The welder teaches a robot arm with three push buttons just above the torch. This part carries them, and the torch hangs from it. Levels run from the tool flange's face, positive toward the arm.

- Flange: Ø63 h8 rim, 25.3 high up to a Ø84 shoulder; four M6 threads, 11 deep, on Ø50; Ø6 pin hole on the same circle.
- Below, a torch mount: six M4 screws on Ø70, a Ø25 centring spigot 2 long, and a Ø4 pin 26 from the axis, 90° from the flange pin.
- Buttons: M12 × 0.75, Ø14 bezel, 8 deep behind it; their leads leave sideways.
- One M8 panel socket, at the same angle as the flange's pin hole; its leads run inside.
- Wrist torque: 70 N m peak. Payload: 10 kg.
- It must be wired and tested before fitting.
- 500 a year.

Buttons and torch share one place, so the part is a cup: a floor that carries the load and a wall around the flange's rim for the buttons. It is turned from 6061, drilled, and painted black.

The floor is 9.2 mm thick. M6 heads sink 6.2 mm, flush for the torch mount, with 3 mm left beneath them. A Ø63.1 bore centres the ring on the rim, and a pressed Ø6 pin fixes its angle.

The outside is Ø84, like the shoulder. Buttons sit on spot faces 41 mm from the axis, so their backs stay 1.5 mm clear of the rim. The finished ring can therefore slide on fully wired.

Above the buttons, the bore widens from Ø71 to Ø77. This ledge carries their leads round to the socket, where they can be potted.

The model, in CadQuery:

```python
"""Button ring. Buttons and socket are screwed in, wired and tested on the bench; the finished ring slides over the flange's rim, and a patch lead joins its socket to another on the tool flange.
z = 0 lies 115.3 above the flange's face."""

import math
import cadquery as cq

FLANGE_REACH = 115.3  # J5 to the flange face
PITCH = {2: 0.4, 2.5: 0.45, 3: 0.5, 4: 0.7, 5: 0.8, 6: 1, 8: 1.25, 16: 2}
TAP_DRILL = {2: 1.6, 2.5: 2.05, 3: 2.5, 4: 3.3, 5: 4.2, 6: 5, 8: 6.8}
CLEAR = {2: 2.4, 2.5: 2.9, 3: 3.4, 4: 4.5, 5: 5.5, 6: 6.6, 8: 9, 16: 17.5}
DOWEL_PRESS = 0.02  # comes off the holes that hold a dowel
DOWEL_PLAY = 0.03  # of the holes and slots that slip over one
LEAD_IN = 0.5

SMALL_R = 84 / 2
ISO_PCD = 50
ISO_M = 6
ISO_PIN = 6
FLANGE_END = -90
RING_END, RING_BORE, RING_HOLE, RING_PILOT = -124.5, 71, 25, 63.1
BUTTON_Z, BUTTON_THREAD, BUTTON_SEAT, BUTTON_BEZEL = -107, 12, 41, 14
BUTTON_ANGLES = (-3, 24, 100)
LEDGE_D, LEDGE_Z = 77, -99  # step in the ring's bore on which the buttons' leads are potted
KEY_PIN = 4
DISC_PIN_AT = (0, 26)
DISC_PCD = 70
DISC_THREAD = 8.2


def polar(r, angle):
    return r * math.cos(math.radians(angle)), r * math.sin(math.radians(angle))


def circle_of(pcd, count):
    return [polar(pcd / 2, 180 / count + 360 * i / count) for i in range(count)]


def turned(points):
    """A solid of revolution about Z through (radius, z)."""
    return cq.Workplane("XZ").polyline(points).close().revolve(360, (0, 0, 0), (0, 1, 0))


def drill_depth(m, depth):
    return depth + 2 * PITCH[m]


def tapped(m, depth):
    """A blind tapped hole, down from z = 0."""
    core, deep = TAP_DRILL[m] / 2, drill_depth(m, depth)
    return turned([(0, 0), (m / 2, 0), (m / 2, -depth), (core, -depth), (core, -deep), (0, -deep - 0.6 * core)])


def radial(r, angle, z):
    """A place on a round wall, its z pointing outward."""
    return cq.Workplane(cq.Plane(origin=(*polar(r, angle), z), xDir=(0, 0, -1), normal=(*polar(1, angle), 0)))


ISO_HOLES, ISO_PIN_AT = circle_of(ISO_PCD, 4), (-ISO_PCD / 2, 0)
DISC_HOLES = circle_of(DISC_PCD, 6)
RING_SOCKET = radial(BUTTON_SEAT, 180, BUTTON_Z)
BUTTONS = [radial(BUTTON_SEAT, a, BUTTON_Z) for a in BUTTON_ANGLES]
RING_OUTSIDE = [(SMALL_R - LEAD_IN, FLANGE_END - 0.3), (SMALL_R, FLANGE_END - 0.3 - LEAD_IN), (SMALL_R, RING_END + 0.2), (SMALL_R - 0.2, RING_END)]
RING_SEAT = [(RING_HOLE / 2 + 0.3, RING_END), (RING_HOLE / 2, RING_END + 0.3)]
RING_INSIDE = [(LEDGE_D / 2, FLANGE_END - 0.3), (LEDGE_D / 2, LEDGE_Z), (RING_BORE / 2 + LEAD_IN, LEDGE_Z), (RING_BORE / 2, LEDGE_Z - LEAD_IN), (RING_BORE / 2, 1.8 - FLANGE_REACH),
               (RING_PILOT / 2 + 0.3, 1.8 - FLANGE_REACH), (RING_PILOT / 2, 1.5 - FLANGE_REACH), (RING_PILOT / 2, -FLANGE_REACH), (RING_HOLE / 2, -FLANGE_REACH)]
RING_SCREW_SEAT = RING_END + ISO_M + 0.2

underside = cq.Workplane(cq.Plane(origin=(0, 0, RING_END), xDir=(1, 0, 0), normal=(0, 0, -1)))
floor = cq.Workplane("XY", origin=(0, 0, -FLANGE_REACH))
disc_thread = tapped(4, DISC_THREAD).val()

part = (
    turned([*RING_OUTSIDE, *RING_SEAT, *RING_INSIDE[::-1]])
    .copyWorkplane(underside)
    .pushPoints(ISO_HOLES)
    .cboreHole(CLEAR[ISO_M], 11, RING_SCREW_SEAT - RING_END, 10)
    .copyWorkplane(underside)
    .pushPoints(DISC_HOLES)
    .cutEach(lambda loc: disc_thread.moved(loc), True)
)
for xy, d in ((ISO_PIN_AT, ISO_PIN - DOWEL_PRESS), (DISC_PIN_AT, KEY_PIN + DOWEL_PLAY)):
    part = part.copyWorkplane(floor).pushPoints([xy]).hole(d, 10)
for place in BUTTONS:
    part = part.cut(place.circle(BUTTON_THREAD / 2).extrude(-7, combine=False))
    part = part.cut(place.circle(BUTTON_BEZEL / 2 + 0.5).extrude(3, combine=False))
part = part.cut(RING_SOCKET.circle(4).extrude(-7, combine=False))
part = part.cut(RING_SOCKET.circle(6.5).extrude(3, combine=False))

result = part
```
